- Joins a spinning lidar, hung base upward, to four posts under a quadcopter's sensor deck.
- Datum: the lidar's axis.
- Lidar: base 79 mm across, 87 mm over its fins, four M3 holes on a 56 mm circle at 0, 90, 180 and 270°. It gives off 20 W, mostly through its base.
- Posts: M3 at (±36, ±36), 14 mm long. Their screws go in from below, beside the fins, with the lidar already in place.
- The lidar with the cameras under it weighs 0.51 kg. A hard landing loads it with about 150 N.
- Open air, drizzle.
- 12 a year.

The lidar's base needs a heat path as much as a support, so the adapter is aluminium and lies flat against it. A flat part in this number is best laser-cut, with no tooling.

An 84 mm disc covers the base. Four ears, 14 mm wide, reach out to the posts. Their screws sit 51 mm from the axis, so the heads clear the fins by about 4.5 mm. A 36 mm hole in the middle saves mass where no screws are.

A hard landing pulls the lidar down, away from the adapter, so the load comes in at the lidar's four screws and not at the rim of its base. At 3 mm thick, each ear takes a quarter of 150 N about 9.5 mm from its root: 37.5 × 9.5/(14 × 3²/6) = 17 MPa. The adapter is stressed most across its middle, where the large hole and two of the lidar's screw holes leave 84 − 36 − 2 × 3.4 = 41.2 mm of width: (2 × 37.5 × 36 − 37.5 × 28)/(41.2 × 3²/6) = 27 MPa. Both are far below the alloy's yield. The corners between ears and disc are rounded to 4 mm, because stress gathers in a sharp corner.

The model, in OpenSCAD:

```openscad
// Lidar adapter.

$fn = 96;
eps = 0.01;

M3_CLEAR = 3.4;

// The corners of a rectangle of holes.
function four(x, y, about = [0, 0]) =
    [for (j = [-1, 1], i = [-1, 1]) about + [i * x, j * y]];

function turned(x, y, angle) =
    [x * cos(angle) - y * sin(angle), x * sin(angle) + y * cos(angle)];

ADAPTER = 3;
LIDAR_SCREWS = [for (a = [0, 90, 180, 270]) turned(28, 0, a)];
ADAPTER_D = 84;
ADAPTER_HOLE = 36;
EAR_W = 14;
EARS = four(36, 36);
EAR_FILLET = 4;

module slot(length, width) {
    hull()
        for (x = [-length / 2, length / 2])
            translate([x, 0]) circle(d = width);
}

module outline() {
    // Rounds the inner corners where the ears meet the disc
    offset(r = -EAR_FILLET) offset(delta = EAR_FILLET)
        union() {
            circle(d = ADAPTER_D, $fn = 192);
            for (angle = [45, -45])
                rotate(angle) slot(2 * norm(EARS[0]), EAR_W);
        }
}

difference() {
    linear_extrude(ADAPTER) outline();

    translate([0, 0, -eps])
        cylinder(d = ADAPTER_HOLE, h = ADAPTER + 2 * eps, $fn = 192);

    for (p = concat(EARS, LIDAR_SCREWS))
        translate([p[0], p[1], -eps])
            cylinder(d = M3_CLEAR, h = ADAPTER + 2 * eps);
}
```
